Job: the front wall of a closed loudspeaker box in a robot's chest. It carries the speaker, closes the box airtight, and fixes the whole unit to the chest shell.

Datum: middle of the baffle's front face.
- Speaker, 272 g and 15 W: flange 102 mm square, cut-out 93, four 4.5 mm holes on an 81.5 mm square. It comes from the front, on a soft gasket 1.5 mm thick that seals when squeezed to 1.
- Box behind: 158 × 126 mm outside, corner radius 10, wall 2.5, ABS. It is joined for good by ultrasonic welding.
- Chest shell in front: bosses for 3.5 mm screws at (±92, ±42), their ends level with the datum face. The screws come from behind, past the box.

No rattles, no leaks. 1,000 a year.

Because the box is ABS and gets welded, the baffle is ABS too, and moulding gives it the weld details for nothing. The plate is 3 mm thick and follows the box's 158 × 126 outline.

Behind, a ridge 0.9 wide and 0.4 high runs over the middle of the box's rim. It melts first and makes the seal. Just inside it a 2 mm lip locates the box while it is welded.

The chest's bosses lie outside the box, so four rounded ears, 13 mm wide, reach out to them. Their 3.9 mm holes stay open to a driver from behind.

Each speaker screw has a 7 mm boss behind the plate for thread length, and a seat 1 mm high in front. The flange comes to rest on those seats, so the gasket is always squeezed to 1 mm however hard the screws are tightened. The bosses are blind and don't leak.

CAD program (CadQuery, mm):

```python
"""Woofer baffle. The woofer's front wall: z points forward, and its face lies on z = 0."""

import math
import cadquery as cq


def grid(a, b, x=0, y=0):
    return [(x + i * a / 2, y + j * b / 2) for j in (-1, 1) for i in (-1, 1)]


WALL = 3
THIN_WALL = 2.5
DRAFT = 1
TAPPING_FREE = 3.9
BOSS_D = 7
PILOT_D = 2.8
WOOFER_BOX = (158, 126, 108)
WOOFER_SEAT = 1
WOOFER = (102, 93, 81.5, 4.5, 21, 60, 37)  # loudspeaker: width, cut-out, screw pitch, screw hole, basket's depth, magnet, depth
BAFFLE_SCREWS = grid(184, 84)
DIRECTOR_WIDE, DIRECTOR_TALL = 0.9, 0.4  # a ridge of 90 degrees for the box's ultrasonic weld, drawn before it melts down


def tan(degrees):
    return math.tan(math.radians(degrees))


def rod(at, way, d, long, draft=0.0):
    """A round bar from a point along a direction, which widens by its draft."""
    at, way = cq.Vector(*at), cq.Vector(*way)
    if draft:
        return cq.Solid.makeCone(d / 2, d / 2 + long * tan(draft), long, at, way)
    return cq.Solid.makeCylinder(d / 2, long, at, way)


def pilot(mouth, way, d, deep):
    """The drafted hole in a boss for a tapping screw."""
    return rod(mouth, way, d, deep, -DRAFT / 2)


WOOFER_SCREWS = grid(WOOFER[2], WOOFER[2])

wide, tall, _ = WOOFER_BOX


def outline(inset=0.0):
    """The box's rounded outline, moved inward."""
    return (
        cq.Sketch()
        .rect(wide - 2 * inset, tall - 2 * inset)
        .vertices()
        .fillet(10 - inset)
        .reset()
    )


def ridge(inset, end_inset):
    """A block under the wall, whose outline changes evenly over the energy director's height."""
    end = outline(end_inset).moved(cq.Location(cq.Vector(0, 0, -DIRECTOR_TALL)))
    return back().placeSketch(outline(inset), end).loft(ruled=True)


def back():
    """The workplane on the wall's rear face."""
    return cq.Workplane("XY", origin=(0, 0, -WALL))


ears = (
    cq.Workplane("XY")
    .pushPoints([(0, y) for _, y in BAFFLE_SCREWS[::2]])
    .slot2D(2 * BAFFLE_SCREWS[1][0] + 13, 13)
    .extrude(-WALL)
)
baffle = (
    cq.Workplane("XY")
    .placeSketch(outline())
    .extrude(-WALL)
    .union(ears)
    .cut(cq.Workplane("XY").circle(WOOFER[1] / 2).extrude(-WALL))
)

# the lip that locates the box for welding
lip = (
    back()
    .placeSketch(outline(THIN_WALL + 0.15))
    .extrude(-2)
    .cut(back().placeSketch(outline(THIN_WALL + 1.75)).extrude(-2))
)
baffle = baffle.union(lip)

# the energy director, under the middle of the box's rim
outer, inner = (THIN_WALL - DIRECTOR_WIDE) / 2, (THIN_WALL + DIRECTOR_WIDE) / 2
director = ridge(outer, outer + DIRECTOR_TALL).cut(ridge(inner, inner - DIRECTOR_TALL))
baffle = baffle.union(director)

for x, y in WOOFER_SCREWS:
    baffle = baffle.union(cq.Workplane(obj=rod((x, y, -12), (0, 0, 1), BOSS_D, 10, DRAFT / 2)))
    baffle = baffle.union(cq.Workplane(obj=rod((x, y, 0), (0, 0, 1), BOSS_D, WOOFER_SEAT)))
for x, y in WOOFER_SCREWS:
    baffle = baffle.cut(cq.Workplane(obj=pilot((x, y, WOOFER_SEAT), (0, 0, -1), PILOT_D, 11)))

baffle = baffle.cut(
    cq.Workplane("XY").pushPoints(BAFFLE_SCREWS).circle(TAPPING_FREE / 2).extrude(7, both=True)
)

result = baffle
```
